Two of a robot's three feet must return to exactly the same place on the pedestal whenever the robot is lifted off. This part locates such a foot around its bolt.

- Seat in the pedestal: 25 mm bore, 10 mm deep, open upwards.
- Seat in the foot: 25 mm bore, 10.2 mm deep, open downwards, on the same axis.
- An M16 bolt passes through the middle and clamps foot to pedestal. The flat faces must meet.
- The three bolts stand 120° apart on a 500 mm circle. If friction fails, two such parts share a turning moment of 3,600 N m.
- The robot is lowered onto them by crane.
- 200 needed a year.

A hollow dowel round the bolt needs no extra holes in the foot. I turn it from 42CrMo4 bar.

The outside is 24.96 mm, so it slides into both 25 mm seats with 0.04 mm of play. At 20 mm long it stays 0.2 mm short of the two depths together, and the foot rests on its face and not on the sleeve. The 17 mm bore leaves 0.5 mm round the bolt, which therefore never does the locating.

The two sleeves stand 500 × sin 60° = 433 mm apart. If friction fails, each takes 3,600 / 0.433 = 8.3 kN. The ring's section is 262 mm², so the shear is about 32 MPa. The outer edges have 0.5 mm chamfers at both ends, to find the seats while the robot hangs on the crane. Both ends are alike, so it cannot go in the wrong way round.

CAD program (FreeCAD, mm):

```python
"""Guide sleeve."""

import FreeCAD as App
import Part
from FreeCAD import Vector

LEAD_IN = 0.5
SLEEVE_D, SLEEVE_BORE, SLEEVE_LENGTH = 25, 17, 20


def sleeve(outer, bore, length, edge):
    """A tube, with its outer edges broken."""
    body = Part.makeCylinder(outer / 2, length)
    rims = [e for e in body.Edges if isinstance(e.Curve, Part.Circle)]
    body = body.makeChamfer(edge, rims)
    return body.cut(Part.makeCylinder(bore / 2, length + 2, Vector(0, 0, -1)))


result = sleeve(SLEEVE_D - 0.04, SLEEVE_BORE, SLEEVE_LENGTH, LEAD_IN)
Part.show(result)
```
